Outer half of a toy knight's left shin, with the cowl over the foot. Datum: ankle axis and the shin's seam.

- Floor: 14 mm below. The shin swings 8 degrees each way over a level foot and must not touch.
- Ankle pin: 2.5 × 24 (up to 24.5), centred 1.5 outboard; the foot's cheek ends 8.5 outboard.
- Foot: 36 wide, its middle 1.5 outboard, from 40 ahead to 24 behind; its instep is 7.2 above the floor, with a ridge 14 wide along the middle up to 10.4. A 4.7 screw boss, 11.1 outboard and 6.5 ahead, rises to 13.1, and the cheeks to 16.7.
- Strut: stands inside the leg, 8 behind the ankle axis, 3.6 wide and 0.6 to 3.3 inboard.
- Thigh: enters from above, its rim 36 up and reaching 8.6 ahead, 12 behind and 4.2 outboard, with a 2.65 hole 39.2 up and 2 behind, and a 7.7 opening round the upper screw that clears its boss. No knee movement.
- Front panel: trapped between the halves, 7.6 to 33.4 up, reaching 5.7 outboard at the bottom and 2.1 at the top.
- Inner half: brings 2.3 mm screws, 37.8 up and 6.2 ahead, 2.5 up and 14.6 ahead.
- Load: 20 N fore or aft at the ankle, shared with the inner half.
- 200,000 a year; handled and dropped by children.

This is an ABS half shell, 1.4 mm thick, that opens straight from the seam. Screw heads belong on the hidden inner side, so this half has the two bosses with 1.9 mm pilot holes, and no screw shows on the outside.

The knee has to be rigid without a joint. A 2.45 mm peg enters the thigh's hole, but 20 N at the ankle puts 20 × 39.2 = 784 N mm there, and a peg alone would let the shin fold. A ledge under the thigh's rim, about 9.4 mm behind the peg, takes 83 N together with its twin in the other half when the ankle is pushed to the rear. Pushed forward, the top edge of the knee cap bears on the thigh's front instead, about 9.7 mm above the peg, with 81 N over both halves. Ribs brace the peg and back the ledge.

The cowl flares over the foot, with arches for toe and heel. Its skirt rises 1.4 mm toward the front, where the swing brings it down most, and stays about 2 mm off the floor at the ends of the stride.

The ankle pin ends in a blind pocket, long enough for the longest pin, so nothing has to hold it.

CAD program (build123d, mm):

```python
"""Left outer shin, where it sits in the robot: z = 0 is the floor, x = 0 is midway between the legs, and the front looks toward -y.
The ankle axis lies at y = 0, z = 14, and the seam at x = 22.5."""

import functools
import math
from bisect import bisect
from collections import namedtuple
from itertools import accumulate
from build123d import *

WALL = 1.4
DRAFT, CORE_DRAFT, PIN_DRAFT = 1.5, 0.8, 0.55  # outer faces; bosses and ribs; core pins
GROOVE = 0.35  # depth of a panel line
FAR = 24  # past the skin of any half shell
LEAD_IN = 0.4  # chamfer at the mouth of a bore
PILOT_D = 1.9
PILOT_L = 7.5
BOSS_D = 4.4
TUBE_D = 7
SPIGOT = 1
ANKLE_Z = 14
LEG_X = 22.5
FOOT_X = 24
PARTING = Plane.XZ
LEG_SEAM = Plane.YZ.offset(LEG_X)
OUTER = 1
INNER = -1
THIGH = [(50, -8.6, 12, 4.2, 7.6, 3.5), (56, -9, 12.2, 4.6, 8.6, 3.5), (62, -10, 12.6, 4.8, 10.8, 4), (68, -10.5, 13, 4.8, 11.3, 5),
         (75, -10.5, 13, 4.8, 11.3, 5), (79.5, -8, 10.4, 4.6, 11.3, 5), (82.2, -3, 4, 4.2, 11.3, 5)]
KNEE_PEG = (2, 53.2)
KNEE_SEAT_Y, KNEE_SEAT_H, KNEE_SEAT_T = 10.4, 7, 1  # behind the strut, the thigh's rim stands on a ledge in the shin
SHIN = [(15.6, -13.8, 14.2, 13.6, 11, 2.8), (22, -13.2, 14.6, 13.8, 11.6, 2.7), (30, -11.8, 16.2, 14.4, 13.2, 2.6), (40, -11, 17.4, 15, 13.5, 2.6), (47, -11, 17, 14, 12.6, 2.6),
        (53, -11, 15.4, 11, 11, 2.8), (56.4, -10.8, 14, 7.6, 10.4, 3)]
SHIN_RIDGE = [(18, -16.6, 7.6, 6.4), (28, -14, 5.8, 6), (38, -12.8, 4.6, 5.6), (48, -13, 3.8, 5.4), (54, -14.4, 3.7, 5.6), (63.6, -12.2, 3.7, 6)]
SHIN_PANEL = [(17.6, 21.7), (LEG_X, 21.6), (28.2, 21.7), (26.4, 29), (25.2, 38), (24.6, 47.3), (LEG_X, 47.4), (19, 47.3), (18.4, 38), (18, 29)]  # x, z
SHIN_LINES = [[(9, 49.8), (2, 52.7), (-2.4, 50.3), (-6.4, 45.6), (-7.4, 38.4)], [(11, 39.6), (2, 40.4), (-2.8, 38.9)], [(-7.8, 34.4), (-7.2, 27), (-6.8, 19)]]
SHIN_VENT, CALF_DISC = [(-3.8, 38.4), (-7.8, 37), (-8, 33.6)], ((2, 46.4), 10)
KNEE_NOTCH = [(6.6, 52.2), (6, 53.4), (-1.6, 53.8), (-1.6, 51.4)]
SHIN_SCREWS, PANEL_PROPS = [(-6.2, 51.8), (-14.6, 16.5)], (28, 43)
COWL = [(-25.8, 18, 11.6, 19.8, 20.8), (-16, 19.8, 12.4, 19.9, 21.1), (-4, 20.6, 14.4, 18, 19.8), (8, 20, 14.8, 16.4, 18.4), (20, 16.6, 11.8, 14.8, 17.2)]
SKIRT_Z, COWL_FRONT, COWL_BACK = 4.6, -25.2, 17.4
SKIRT_RISE = 1.4
ARCH = [(7.7, 15.2), (10, 12.8), (13.4, 11.8), (16.4, 5), (17, 0)]  # from the foot's middle, z
COWL_STUDS, COWL_BAND_Y, COWL_SLOT = range(-8, 12, 4), 14, (-18, -13, 8.4, 9.2)
CHEEK_IN, CHEEK_T, ANKLE_PIN_D, ANKLE_PIN_L = 5.2, 1.8, 2.5, 24
PIN_ROOM = 0.7  # a pocket is so much longer than its ISO 2338 pin, which may be 0.5 over
RUN = 0.1


def beside(points, gap, closed=True):
    """A chain of points moved sideways by gap, with mitred corners."""
    moved = []
    for k, here in enumerate(points):
        ends = [(points[k - 1], here)] * (closed or k > 0) + [(here, points[(k + 1) % len(points)])] * (closed or k < len(points) - 1)
        normals = [Vector(b[1] - a[1], a[0] - b[0]).normalized() for a, b in ends]
        mitre = (normals[0] + normals[-1]) / (1 + normals[0].dot(normals[-1]))
        moved.append((here[0] + gap * mitre.X, here[1] + gap * mitre.Y))
    return moved


def grown(points, gap):
    """An outline made larger by gap all round."""
    area = sum(a[0] * b[1] - b[0] * a[1] for a, b in zip(points, [*points[1:], points[0]]))
    return beside(points, gap if area > 0 else -gap)


def stroke(points, width=0.6):
    """The outline of a line of that width."""
    return beside(points, width / 2, False) + beside(points, -width / 2, False)[::-1]


def frame(u0, u1, v0, v1):
    return [(u0, v0), (u1, v0), (u1, v1), (u0, v1)]


def lying(plane, points, height=0):
    """The face of an outline, so far off a plane."""
    return Face(Wire.make_polygon([plane.from_local_coords((u, v, height)) for u, v in points]))


def prism(plane, outlines, start, end, taper=0):
    """Outlines drawn from start to end off a plane; they close in by the taper."""
    closing = abs(end - start) * math.tan(math.radians(taper))
    with BuildPart() as prisms:
        for points in outlines:
            if taper:
                loft([lying(plane, points, start), lying(plane, grown(points, -closing), end)], ruled=True)
            else:
                extrude(lying(plane, points, start), end - start, dir=plane.z_dir)
    return prisms.part


def pegs(plane, spots, d, start, end, taper=0):
    """Round pegs or holes from start to end off a plane; d at the start, closing in by the taper."""
    length = abs(end - start)
    places = [Plane(plane.from_local_coords((u, v, start)), x_dir=plane.y_dir, z_dir=plane.z_dir * (end - start)) for u, v in spots]
    return [Solid.make_cone(d / 2, d / 2 - length * math.tan(math.radians(taper)), length, p) if taper else Solid.make_cylinder(d / 2, length, p) for p in places]


def lead_ins(plane, spots, d, mouth, way, size=LEAD_IN):
    """The chamfers of holes that run that way from their mouths."""
    return pegs(plane, spots, d + 2 * size, mouth, mouth + way * size, 45)


def screw_posts(plane, spots, way, threaded):
    """What stands in a half shell's room for its screws: bosses that take the threads, or tubes that take the heads."""
    return pegs(plane, spots, BOSS_D if threaded else TUBE_D, -way, way * FAR, -CORE_DRAFT)


def screw_bosses(plane, spots, way, depths=None):
    """Gives the bosses of the shell in work their spigots and pilot holes."""
    add(pegs(plane, spots, BOSS_D - 0.2, way * 0.5, -way * SPIGOT))
    for spot, depth in zip(spots, depths or [PILOT_L] * len(spots)):
        add(pegs(plane, [spot], PILOT_D, -way * SPIGOT, way * (depth - SPIGOT), PIN_DRAFT), mode=Mode.SUBTRACT)


def profile(rows):
    """The sizes at any place between the rows, on curves that never overshoot them."""
    places = [r[0] for r in rows]
    rates = [[(v - u) / (b[0] - a[0]) for u, v in zip(a, b)] for a, b in zip(rows, rows[1:])]
    slopes = [rates[0], *([2 * p * q / (p + q) if p * q > 0 else 0 for p, q in zip(a, b)] for a, b in zip(rates, rates[1:])), rates[-1]]

    def sizes(s):
        k = min(max(bisect(places, s) - 1, 0), len(rows) - 2)
        h = places[k + 1] - places[k]
        t = min(max((s - places[k]) / h, 0), 1)
        return [(1 + 2 * t) * (1 - t) ** 2 * a + t * (1 - t) ** 2 * h * p + t * t * (3 - 2 * t) * b + t * t * (t - 1) * h * q for a, b, p, q in zip(rows[k], rows[k + 1], slopes[k], slopes[k + 1])]
    return sizes


def evenly(points, count):
    """So many points at even steps along a chain of points."""
    run = [0, *accumulate(math.dist(a, b) for a, b in zip(points, points[1:]))]
    spots = [(min(bisect(run, s := run[-1] * k / (count - 1)), len(run) - 1) - 1, s) for k in range(count)]
    return [[u + (v - u) * (s - run[i]) / (run[i + 1] - run[i]) for u, v in zip(points[i], points[i + 1])] for i, s in spots]


def arch(left, right, top, fullness, base, slope):
    """One section of a half shell: a superellipse that leans in from its base for draft, and runs on a step below it."""
    middle, half, high = (left + right) / 2, (right - left) / 2, top - base
    lean = min(slope * high, 0.5 * half)
    turns = [(math.cos(k * math.pi / 200), math.sin(k * math.pi / 200) ** (2 / fullness) if k < 200 else 0) for k in range(201)]
    points = evenly([(middle + (half - lean * up) * math.copysign(abs(c) ** (2 / fullness), c), base + high * up) for c, up in turns], 17)
    drop = math.dist(*points[:2])
    return [(right + drop * lean / high, base - drop), *points, (left - drop * lean / high, base - drop)]


def straight(across, along):
    return across, along


Form = namedtuple("Form", "rows plane way spine open_start", defaults=(straight, False))


@functools.cache
def body(form, grow=0.0):
    """Half of a sculpted body, lofted through its rows (place, left, right, top, fullness, base); grow moves its skin out or in."""
    rows, plane, way, spine, open_start = form
    sizes, reach, sign = profile(rows), abs(grow), math.copysign(1, grow)
    first, last = rows[0][0] - (reach if open_start else grow), rows[-1][0] + grow
    ball = [(reach * math.sin(k * math.pi / 16), reach * math.cos(k * math.pi / 16)) for k in range(-8, 9)]
    fine = []
    for s in (first + (last - first) * k / 160 for k in range(161)):
        near = [(sizes(s + t), r) for t, r in ball if grow <= 0 or rows[0][0] - 1e-6 <= s + t <= rows[-1][0] + 1e-6]
        left, right, top = (out * sign * max(out * sign * row[i] + r for row, r in near) for i, out in ((1, -1), (2, 1), (3, 1)))
        if right - left > 1 and top - sizes(s)[5] > 0.4:
            fine.append((s, left, right, top, *sizes(s)[4:]))
    cuts, wires = evenly(fine, min(4 + 2 * len(rows), 22)), []
    for k, (s, *size) in enumerate(cuts):
        a, b = cuts[max(k - 1, 0)], cuts[min(k + 1, len(cuts) - 1)]
        steep = min(math.hypot(1, max(abs(b[i] - a[i]) for i in (1, 2)) / (b[0] - a[0])), 4)
        lean = math.tan(math.radians(DRAFT)) * (2 * k / (len(cuts) - 1) - 1)  # the ends have draft too
        points = [plane.from_local_coords((*spine(u, s - lean * (v - size[4])), way * v)) for u, v in arch(*size, math.tan(math.radians(DRAFT)) * steep)]
        wires.append(Wire([Edge.make_spline(points, parameters=list(range(len(points)))), Edge.make_line(points[-1], points[0])]))
    solid = Solid.make_loft(wires)
    return solid if rows[0][5] else half(solid, plane.offset(-way * 0.05 * (grow < 0)), way)


def half(solid, plane, way):
    return solid.split(plane, Keep.TOP if way > 0 else Keep.BOTTOM)


def limb(rows, plane, way, spine=straight, open_start=False):
    """The form of the outer or inner half of a left limb."""
    return Form(tuple((s, front, back, outer if way == OUTER else inner, n, 0) for s, front, back, outer, inner, n in rows), plane, way, spine, open_start)


def sunk(form, outlines, depth=GROOVE):
    """What panel lines and slots take out of a sculpted body."""
    return (prism(form.plane, outlines, form.way * 0.5, form.way * FAR) - body(form, -depth)).solids()


def thigh_form(way):
    return limb(THIGH, LEG_SEAM, way, open_start=True)


def shin_form(way):
    return limb(SHIN, LEG_SEAM, way, open_start=True)


def shin_ridge(wall=0.0):
    """The bevelled ridge down the front of the shin, which ends in the knee cap."""
    sizes, first, last, sections = profile(SHIN_RIDGE), SHIN_RIDGE[0][0] - wall, SHIN_RIDGE[-1][0] - wall, []
    for z in (first + (last - first) * k / 14 for k in range(15)):
        _, front, outer, inner = sizes(z)
        points = [(LEG_X, front), (LEG_X + outer, front + 0.4), (LEG_X + outer + 2, front + 2.8), (LEG_X + outer + 2.2, -4), (LEG_X, -3),
                  (LEG_X - inner - 2.2, -4), (LEG_X - inner - 2, front + 2.8), (LEG_X - inner, front + 0.4)]
        sections.append(lying(Plane.XY, grown(points, -wall), z))
    return loft(sections, mode=Mode.PRIVATE)


def cowl(wall=0.0):
    """The flared cowl over the foot; with a wall, its room, open below."""
    sections = []
    for y, skirt, wide, shoulder, deck in COWL:
        low = SKIRT_Z - 3 * bool(wall)
        foot = skirt + (skirt - wide) * (SKIRT_Z - low) / (shoulder - SKIRT_Z) - 1.1 * wall
        side = [(foot, low), (wide - 0.7 * wall, shoulder - wall), (wide - 3.5 - 0.3 * wall, (shoulder + 2 * deck) / 3 - wall)]
        sections.append(lying(PARTING, [*((FOOT_X + u, z) for u, z in side), (LEG_X, deck - wall), *((FOOT_X - u, z) for u, z in side[::-1])], -y))
    with BuildPart() as flare:
        loft(sections)
        for way in (OUTER, INNER):  # front, brow and back fall away from the seam
            for point, normal in (((COWL_FRONT, 0), (-1, 0)), ((COWL_FRONT, 16.8), (-0.72, 0.69)), ((COWL_BACK, 12), (0.99, 0.12))):
                split(bisect_by=Plane((LEG_X, *point), z_dir=(way * 0.035, *normal)).offset(-wall), keep=Keep.BOTTOM)
    return flare.part


def skirt(y):
    """The height of the cowl's lower edge."""
    return SKIRT_Z + SKIRT_RISE * (COWL_BACK + 2 - y) / (COWL_BACK + 2 - COWL_FRONT)


def shin_room(way, wall=WALL):
    with BuildPart() as room:
        add(body(shin_form(way), -wall))
        for solid in (shin_ridge(wall), cowl(wall)):
            add(half(solid, LEG_SEAM.offset(-way * 0.05), way))
    return room.part


def shin_notches(way):
    """The openings on the seam: thigh, panel and the arches over toe and heel."""
    return [body(thigh_form(way), 0.1).translate((-way * 0.05, 0, 0)), prism(PARTING, [SHIN_PANEL], 11, FAR),
            prism(PARTING, [[(LEG_X, ARCH[0][1] + 0.3), *((FOOT_X + u, z) for u, z in ARCH), *((FOOT_X - u, z) for u, z in ARCH[::-1])]], -30, 30)]


def shin_half(way, details):
    form, ankle = shin_form(way), [(0, ANKLE_Z)]
    cheek = FOOT_X + way * (CHEEK_IN + CHEEK_T + 0.3)
    with BuildPart() as room:
        add(shin_room(way))
        props = [frame(front := profile(SHIN_RIDGE)(z)[1] + 3.3, front + 1.6, z - 0.7, z + 0.7) for z in PANEL_PROPS]
        add(prism(LEG_SEAM, props, way * 2, way * FAR, -CORE_DRAFT), mode=Mode.SUBTRACT)  # keep the panel from falling in
        y, z = KNEE_PEG
        braces = [frame(y - 3.6, y + 5, z - 0.5, z + 0.5), frame(y - 0.5, y + 0.5, z - 2.8, z + 5)]
        add(prism(LEG_SEAM, braces, way * 3, way * FAR, -CORE_DRAFT), mode=Mode.SUBTRACT)  # brace the knee's peg and bear on the thigh
        top = THIGH[0][0] - 0.1
        seat = [frame(KNEE_SEAT_Y, FAR, top - KNEE_SEAT_T, top), frame(KNEE_SEAT_Y, KNEE_SEAT_Y + KNEE_SEAT_T, top - KNEE_SEAT_H, top)]
        add(prism(LEG_SEAM, seat, -way * 0.1, way * FAR, -CORE_DRAFT), mode=Mode.SUBTRACT)  # a ledge on a rib keeps the knee from folding about its peg
    with BuildPart() as shin:
        add(body(form))
        for detail in details:
            add(detail)
        add(sunk(form, [stroke(points) for points in SHIN_LINES] + [KNEE_NOTCH] * (way == INNER)), mode=Mode.SUBTRACT)
        for solid in (shin_ridge(), cowl()):
            add(half(solid, LEG_SEAM, way))
        rim = prism(LEG_SEAM, [frame(COWL_BAND_Y, COWL_BAND_Y + 2.4, SKIRT_Z + 1, 22)], 0, way * FAR, CORE_DRAFT) & cowl().translate((way * 0.6, 0, 0.5))
        add(rim.solids())
        band = [stroke([(y, skirt(y) + 1.7) for y in (-19, COWL_BAND_Y - 1)])] + [frame(*COWL_SLOT)] * (way == OUTER)
        add((prism(LEG_SEAM, band, way * 8, way * FAR) - cowl().translate((-way * GROOVE, 0, 0))).solids(), mode=Mode.SUBTRACT)
        add(room.part, mode=Mode.SUBTRACT)
        for notch in shin_notches(way):
            add(notch, mode=Mode.SUBTRACT)
        add(prism(LEG_SEAM, [[(-30, 0), (30, 0), (30, skirt(30)), (-30, skirt(-30))]], -way, way * FAR), mode=Mode.SUBTRACT)
        inside = shin_room(way, WALL / 2)
        posts = screw_posts(LEG_SEAM, SHIN_SCREWS, way, way == OUTER) + pegs(Plane.YZ, ankle, 5, cheek, LEG_X + way * FAR, -CORE_DRAFT)
        posts += pegs(LEG_SEAM, [KNEE_PEG], 2.45, way * (1.5 if way == OUTER else 5), way * FAR, -CORE_DRAFT)
        for post in posts:
            add(half(post, LEG_SEAM, way) & inside)
        add(pegs(Plane.YZ, ankle, ANKLE_PIN_D + RUN, cheek, FOOT_X + way * (ANKLE_PIN_L + PIN_ROOM) / 2), mode=Mode.SUBTRACT)
        add(lead_ins(Plane.YZ, ankle, ANKLE_PIN_D + RUN, cheek, way), mode=Mode.SUBTRACT)
        add(prism(LEG_SEAM, [SHIN_VENT], way * 6, way * FAR, -CORE_DRAFT), mode=Mode.SUBTRACT)
    return shin.part


@functools.cache
def make_left_outer_shin():
    form = shin_form(OUTER)
    studs = [frame(y, y + 2, SKIRT_Z + 3, SKIRT_Z + 5.4) for y in COWL_STUDS] + [frame(-12, -10, SKIRT_Z + 3, SKIRT_Z + 8)]
    with BuildPart() as shin:
        add(shin_half(OUTER, [pegs(LEG_SEAM, [CALF_DISC[0]], CALF_DISC[1], 6, FAR)[0] & body(form, 0.9)]))
        add((prism(LEG_SEAM, studs, 12, FAR) & cowl().translate((0.6, 0, 0)) - cowl(WALL / 2)).solids())
        screw_bosses(LEG_SEAM, SHIN_SCREWS, OUTER, (PILOT_L, 13))
    return shin.part


result = make_left_outer_shin()
```
